A quadcopter carries its battery on the roof of its body; this part is that roof.

Datum: body centre, +y to the nose, mm.
- It rests on eight posts with M3 threads at (±9.5, ±34.5), (±15.5, 88) and (±10, -98).
- Battery: 0.95 kg over the middle, pressing with up to 42 N in hard climbs. A 20 wide strap goes round battery and roof and must not creep past the middle posts.
- The battery lead goes down through the roof, behind the battery's middle.
- Two upright camera plates, 2.5 thick, locate in it by tabs 5 long and 1.9 high, centred at y = 87. Their inner faces are 19 apart.
- Near the tail: an SMA socket needing an 8 hole, with two M2 flange screws 12.2 to 13 apart.
- Outdoors; light and cheap; 3,000 a year.

The battery decides the thickness. With 42 N midway between posts 69 mm apart, a strip 27 mm wide and 2 mm thick sees 42 x 69 / 4 / 18 = 40 MPa. Phenolic laminate bears roughly 100 MPa, so 2 mm is enough, routed from sheet.

That 27 mm strip is the waist, 60 mm long. The plate widens again at both ends of it, and these shoulders stop the strap from creeping off. I keep windows out of the waist. The rear window, up to 17 mm wide, passes the battery lead; a second one in front saves mass.

At the tail the 8 mm antenna hole has a short slot on each side, so flanges of either pitch fit. The end forks round to the two rear posts.

The camera plates' slots are 5.1 x 2.7 mm. Their corner reliefs run sideways, so the end faces that locate the tabs stay flat.

The model, in CadQuery:

```python
"""Top plate."""

import math

import cadquery as cq

TOP_T = 2
CAMERA_T = 2.5
M3_CLEAR, M2_CLEAR = 3.2, 2.2
INNER_POST = (9.5, 34.5)
NOSE_POST, TAIL_POST = (15.5, 88), (10, -98)


def pair(point):
    return [point, (-point[0], point[1])]


def four(point):
    return pair(point) + pair((point[0], -point[1]))


def left_and_right(half):
    """The corners of a right half, then their images across x = 0."""
    return half + [(-x, y, r) for x, y, r in reversed(half) if x]


END_POSTS = pair(NOSE_POST) + pair(TAIL_POST)
POSTS = four(INNER_POST) + END_POSTS
WINDOW_R = 1.5
TOP_WAIST = 27
TOP_FORK = [(0, -92.5, 2), (6.5, -96.5, 2), (7.5, -105.5, 0.8), (13.5, -99.5, 2), (15, -88, 1.5), (11, -82.5, 1.5)]
TOP_DECK = [(16, -40, 6), (15.5, -30, 2), (TOP_WAIST / 2, -27.5, 2), (TOP_WAIST / 2, 32.5, 2), (15, 35, 2), (15, 42, 2), (14.5, 43.5, 2)]
TOP_EAR = [(15.5, 80.5, 1.5), (20, 86.5, 3), (18.5, 92, 6), (13, 96, 1.5), (9, 96, 0.8), (5, 88.5, 8)]
TOP_OUTLINE = left_and_right(TOP_FORK + TOP_DECK + TOP_EAR)
TOP_TAIL_WINDOW = [(0, -76, WINDOW_R), (5, -72.5, WINDOW_R), (8.5, -47.5, WINDOW_R), (0, -42, WINDOW_R)]
TOP_NOSE_WINDOW = [(0, 45, WINDOW_R), (4, 48.5, WINDOW_R), (4, 77, WINDOW_R), (0, 80.5, WINDOW_R)]
TOP_WINDOWS = [TOP_TAIL_WINDOW, TOP_NOSE_WINDOW]
ANTENNA_D, ANTENNA_Y = 8, -86
ANTENNA_PITCHES = (12.2, 13)  # short slots for M2; the standard two-hole SMA flange has 12.2
CAMERA_W = 19  # a standard FPV camera; its side screws draw the tabs against the inner walls of their slots
TAB_Y, TAB_L = 87, 5
TAB_SIDE_PLAY, TAB_END_PLAY = 0.2, 0.1  # for the sheet's thickness, and between routed faces
RELIEF_D = 1.6  # T-bones in the square corners; they leave the end faces of tabs and slots whole
TAB_SLOTS = pair(((CAMERA_W + CAMERA_T + TAB_SIDE_PLAY) / 2, TAB_Y))


def outline(corners):
    """The closed wire through a table of corners, each rounded to its radius."""
    points = [cq.Vector(x, y, 0) for x, y, _ in corners]
    arcs = []
    for i, (_, _, r) in enumerate(corners):
        corner = points[i]
        back = (points[i - 1] - corner).normalized()
        ahead = (points[(i + 1) % len(points)] - corner).normalized()
        half_angle = back.getAngle(ahead) / 2
        reach = r / math.tan(half_angle)
        middle = corner + (back + ahead).normalized() * (r / math.sin(half_angle) - r)
        arcs.append((corner + back * reach, middle, corner + ahead * reach))

    wire = cq.Workplane("XY").moveTo(arcs[-1][2].x, arcs[-1][2].y)
    for start, middle, end in arcs:
        wire = wire.lineTo(start.x, start.y).threePointArc((middle.x, middle.y), (end.x, end.y))
    return wire.close()


plate = outline(TOP_OUTLINE).extrude(TOP_T)
for window in TOP_WINDOWS:
    plate = plate.cut(outline(left_and_right(window)).extrude(TOP_T))

# Slots for the camera plates' tabs, with a relief in each corner
width, length = CAMERA_T + TAB_SIDE_PLAY, TAB_L + TAB_END_PLAY
reliefs = [(x, y + way * (length - RELIEF_D) / 2) for x, y in TAB_SLOTS for way in (1, -1)]
plate = (
    plate.pushPoints(TAB_SLOTS)
    .rect(width, length)
    .cutBlind(TOP_T)
    .pushPoints(reliefs)
    .slot2D(width + RELIEF_D, RELIEF_D)
    .cutBlind(TOP_T)
)

# Antenna: the connector's hole between the slots for its screws
near, far = [pitch / 2 for pitch in ANTENNA_PITCHES]
plate = (
    plate.pushPoints(pair(((near + far) / 2, ANTENNA_Y)))
    .slot2D(far - near + M2_CLEAR, M2_CLEAR)
    .cutBlind(TOP_T)
    .pushPoints([(0, ANTENNA_Y)])
    .circle(ANTENNA_D / 2)
    .cutBlind(TOP_T)
)

plate = plate.pushPoints(POSTS).circle(M3_CLEAR / 2).cutBlind(TOP_T)

result = plate
```
